- Passes the tilt servo's torque to the swinging cradle of a classroom robot's wrist.
- Datum: the servo's axis.
- Servo output: a spline of 21 teeth, 4.8 mm over the crests and 4.4 mm at the roots, with teeth 2.7 mm long.
- Cradle: the edge of a 5.5 mm plate that lies in the plane of the axis. It ends in two prongs with 23.2 mm between them, their middle 5.1 mm above the axis. They slide in along the axis during assembly.
- Between the cradle's edge and the servo's collar there is 3.0 mm.
- Another part fixes the cradle's place along the axis, so this one must not.
- Torque up to 0.147 N m, both ways. Indoor use.
- Quantity: 1,000 a year.

A flat plate fits the 3 mm gap. It is laser-cut from 2.3 mm clear acrylic, with the spline broached through a pilot hole. The teeth are 2.7 mm long, so the plate can find its own place along them and doesn't fight the cradle's other support.

The plate is 13 × 28 mm, with a notch 2.5 mm deep in each end for the prongs. The notches are 5.7 mm wide and the waist between them is 23.0 mm, which gives 0.2 mm of play both ways. A press fit would crack acrylic at the notch corners, and these also have small round reliefs. The price is about 0.8° of slack.

At stall each prong pushes with 0.147 / 0.0255 = 5.8 N. The 3.65 mm of acrylic beside the notch then sees about 3 MPa. The spline is a light push fit, 0.01 mm tight, and its teeth carry the torque.

The model, in CadQuery:

```python
"""Side plate."""

from math import cos, radians, sin
import cadquery as cq

THICK = 5.5
THIN = 2.3
PRONG_PLAY = 0.2  # tab and slot: the prongs slide into the side plate's notches and over its waist
RELIEF_R = 0.3  # at the inner corners of the notches
SIDE_PLATE_W = 13
SIDE_PLATE_H = 28
SIDE_PLATE_R = 1
SIDE_NOTCH = 2.5  # depth of the notches that take the cradle's prongs
CASE_L = 22.4
SHAFT_TO_END = 6.1
CASE_MID = SHAFT_TO_END - CASE_L / 2
SPLINE_D = 4.8  # micro servo spline, 21 teeth, 3 above the collar
SPLINE_ROOT_D = 4.4
SPLINE_TEETH = 21
SPLINE_LAND = 0.25  # of the pitch, at crest and root
SPLINE_PRESS = 0.01  # a push fit; the teeth carry the torque


def polar(radius, angle, centre=(0, 0)):
    return (centre[0] + radius * cos(radians(angle)), centre[1] + radius * sin(radians(angle)))


def spline_points(first, tight=0.0):
    """The corners of the servo's spline, with a tooth at the angle `first`."""
    step, land = 360 / SPLINE_TEETH, SPLINE_LAND / 2
    tooth = [(SPLINE_ROOT_D, land - 0.5), (SPLINE_D, -land), (SPLINE_D, land), (SPLINE_ROOT_D, 0.5 - land)]
    return [polar((diameter - tight) / 2, first + (k + part) * step) for k in range(SPLINE_TEETH) for diameter, part in tooth]


SIDE_PLATE_SPLINE = spline_points(0, SPLINE_PRESS)

notch_w = THICK + PRONG_PLAY
plate = (
    cq.Workplane("XY", origin=(0, -CASE_MID, 0))
    .rect(SIDE_PLATE_W, SIDE_PLATE_H)
    .extrude(THIN)
    .edges("|Z")
    .fillet(SIDE_PLATE_R)
)
notches = (
    cq.Workplane("XY", origin=(0, -CASE_MID, 0))
    .rarray(1, SIDE_PLATE_H, 1, 2)
    .rect(notch_w, 2 * SIDE_NOTCH)
    .extrude(THIN)
)
reliefs = (
    cq.Workplane("XY", origin=(0, -CASE_MID, 0))
    .rarray(notch_w, SIDE_PLATE_H - 2 * SIDE_NOTCH, 2, 2)
    .circle(RELIEF_R)
    .extrude(THIN)
)
spline = cq.Workplane("XY").polyline(SIDE_PLATE_SPLINE).close().extrude(THIN)

result = plate.cut(notches).cut(reliefs).cut(spline)
```
